- Job: turns the 19 mm shaft that swings a robot's lifting arms. A #35 roller chain (pitch 9.525, roller 5.08, 11.9 over its pins) comes from a 13-tooth pinion that gives 32 N m, 42 at most.
- The arms need 70 N m; the chain passes on 95 %. At rest the motor's brake holds the arms with up to 150 N m.
- Datum: the hull wall's inner face, measured outward, in mm. A bearing ball ends at 0, with a 0.8 bronze washer on it.
- The wall, 3 thick, has a slot 32.5 high round the shaft.
- Chain centre: 16. Track wheel: from 34, with two 1.6 bronze washers before it. This part keeps the wheel and the bearing apart.
- Nuts on the wheel, 8 across flats on a 43 circle, stand inward to 27.8.
- Key: 4.76 square × 28, top 11.6 from the axis.
- The ground is 91 below the shaft; 35 must stay free. The track's belt overhangs the wheel inward to 12.5 and runs round the chain, its inside 83.5 from the axis.
- Open to grit; 100 a year.

To make 70 N m from 32 the ratio must exceed 2.3. Thirty-one teeth give 2.38. With its chain the sprocket reaches 51.5 mm below the shaft, which leaves 32 mm to the track's belt under it and 39 mm of ground clearance. Three more teeth would bring it down to the 35 mm limit.

The hub also serves as the spacer between bearing and wheel, so it is 30 mm long and fills the space between the washers. Its diameter of 31 mm passes the wall's slot with 0.75 mm on each side and stays about 1.4 mm inside the wheel's nuts.

At the motor's limit, 95 N m, the key bears 10 kN on 28 × 2.4 mm, about 150 MPa. The brake's 150 N m makes that 16 kN and about 235 MPa, which C45 still takes. An M5 set screw sits 24 mm from the hub's inner end, just outside the chain.

The part is turned from a sawn slug, the roller gaps are milled and the keyway is broached. Black zinc protects it. The 4.3 mm teeth are bevelled on both sides.

CAD program (CadQuery, mm):

```python
"""Shaft sprocket.

z = 0 is the hub's inner end, 0.8 outside the hull wall's inner face, and +Z points outward.
The constants that end in _Y are measured from the hull's middle.
"""

from math import acos, atan2, cos, degrees, pi, radians, sin, tan
import cadquery as cq

SHEET = 3
HULL_Y = 113
WALL_Y = HULL_Y - SHEET
SHAFT_BORE = 19.05
LEAD_IN = 0.4
KEYWAY_W = 4.8
KEYWAY_TOP = 11.8
SHIM_T = 0.8
SPACER_T = 1.6
TRACK_Y = 163
PLATE_T = 11
CORE_T = 16
WHEEL_W = 2 * PLATE_T + CORE_T
WHEEL_IN = TRACK_Y - WHEEL_W / 2
HUB_NECK_D = 31
CHAIN_35 = dict(pitch=9.525, roller=5.08, inner=4.78, plate=1.25, high=8.8, pin=3.6, long=11.9, bevel=(4.5, 1.1))  # ANSI #35
SHAFT_SPROCKET_TEETH = 31
SPROCKET_35_T = 4.3
FLIPPER_CHAIN_Y = 126
SHAFT_SPROCKET_Y = WALL_Y + SHIM_T
SHAFT_SPROCKET_W = WHEEL_IN - 2 * SPACER_T - SHAFT_SPROCKET_Y
SHAFT_SPROCKET_SIZE = dict(chain=CHAIN_35, teeth=SHAFT_SPROCKET_TEETH, thick=SPROCKET_35_T, middle=FLIPPER_CHAIN_Y - SHAFT_SPROCKET_Y, hub=(HUB_NECK_D, SHAFT_SPROCKET_W), bore=SHAFT_BORE, keyway=(KEYWAY_W, KEYWAY_TOP), screw=(5, 24))


def polar(r, angle):
    return r * cos(radians(angle)), r * sin(radians(angle))


def pitch_radius(chain, teeth):
    return chain["pitch"] / (2 * sin(pi / teeth))


def tip_radius(chain, teeth):
    return chain["pitch"] * (0.6 + 1 / tan(pi / teeth)) / 2


def roller_gap(chain, teeth):
    """Half of the ISO 606 tooth gap that lies on +X, midway between its limits: the seat's bottom, and the flank's foot, middle and top."""
    roller, tip = chain["roller"], tip_radius(chain, teeth)
    seat_r, seat_angle = 0.505 * roller + 0.035 * roller ** (1 / 3), 130 - 90 / teeth
    flank_r = roller * (0.12 * (teeth + 2) + 0.008 * (teeth**2 + 180)) / 2
    seat, into_tooth = cq.Vector(pitch_radius(chain, teeth), 0), cq.Vector(*polar(1, 180 - seat_angle / 2))
    flank = seat + into_tooth * (seat_r + flank_r)
    back = degrees(acos((flank.Length**2 + tip**2 - flank_r**2) / (2 * flank.Length * tip)))
    foot = seat + into_tooth * seat_r
    top = cq.Vector(*polar(tip, degrees(atan2(flank.y, flank.x)) - back))
    middle = flank + ((foot + top) * 0.5 - flank).normalized() * flank_r
    return seat - cq.Vector(seat_r, 0), foot, middle, top


def below(p):
    return cq.Vector(p.x, -p.y)


def turned(p, angle):
    """The point turned about the origin."""
    return polar(p.Length, degrees(atan2(p.y, p.x)) + angle)


def toothed_disc(chain, teeth, thick):
    """About z = 0, with the teeth bevelled on both sides."""
    bottom, foot, middle, top = roller_gap(chain, teeth)
    tip, (down, inward) = tip_radius(chain, teeth), chain["bevel"]
    step = 360 / teeth
    outline = cq.Workplane("XY").moveTo(*turned(below(top), 0))
    for k in range(teeth):
        angle = step * k
        outline = (
            outline.threePointArc(turned(below(middle), angle), turned(below(foot), angle))
            .threePointArc(turned(bottom, angle), turned(foot, angle))
            .threePointArc(turned(middle, angle), turned(top, angle))
            .threePointArc(polar(tip, angle + step / 2), turned(below(top), angle + step))
        )
    half = [(0, thick / 2), (tip - down, thick / 2), (tip + down / 4, thick / 2 - 1.25 * inward)]
    bevelled = (
        cq.Workplane("XZ")
        .polyline([(r, -z) for r, z in half] + half[::-1])
        .close()
        .revolve(360, (0, 0), (0, 1))
    )
    return outline.close().extrude(thick / 2, both=True).intersect(bevelled)


def hub_sprocket(chain, teeth, thick, middle, hub, bore, keyway, screw):
    """The hub stands on z = 0; the keyway lies along +X and the set screw along +Y."""
    disc = toothed_disc(chain, teeth, thick)
    sprocket = (
        cq.Workplane("XY")
        .circle(hub[0] / 2)
        .extrude(hub[1])
        .edges("%CIRCLE")
        .chamfer(LEAD_IN)
        .union(disc.translate((0, 0, middle)))
        .cut(cq.Workplane("XY").circle(bore / 2).extrude(hub[1]))
    )
    sprocket = sprocket.faces("<Z or >Z").edges(cq.selectors.RadiusNthSelector(0)).chamfer(LEAD_IN)
    key_slot = cq.Workplane("XY").box(keyway[1], keyway[0], hub[1], centered=(False, True, False))
    screw_hole = cq.Workplane("XZ", origin=(0, 0, screw[1])).circle(screw[0] / 2).extrude(-hub[0])
    return sprocket.cut(key_slot).cut(screw_hole)


result = hub_sprocket(**SHAFT_SPROCKET_SIZE)
```
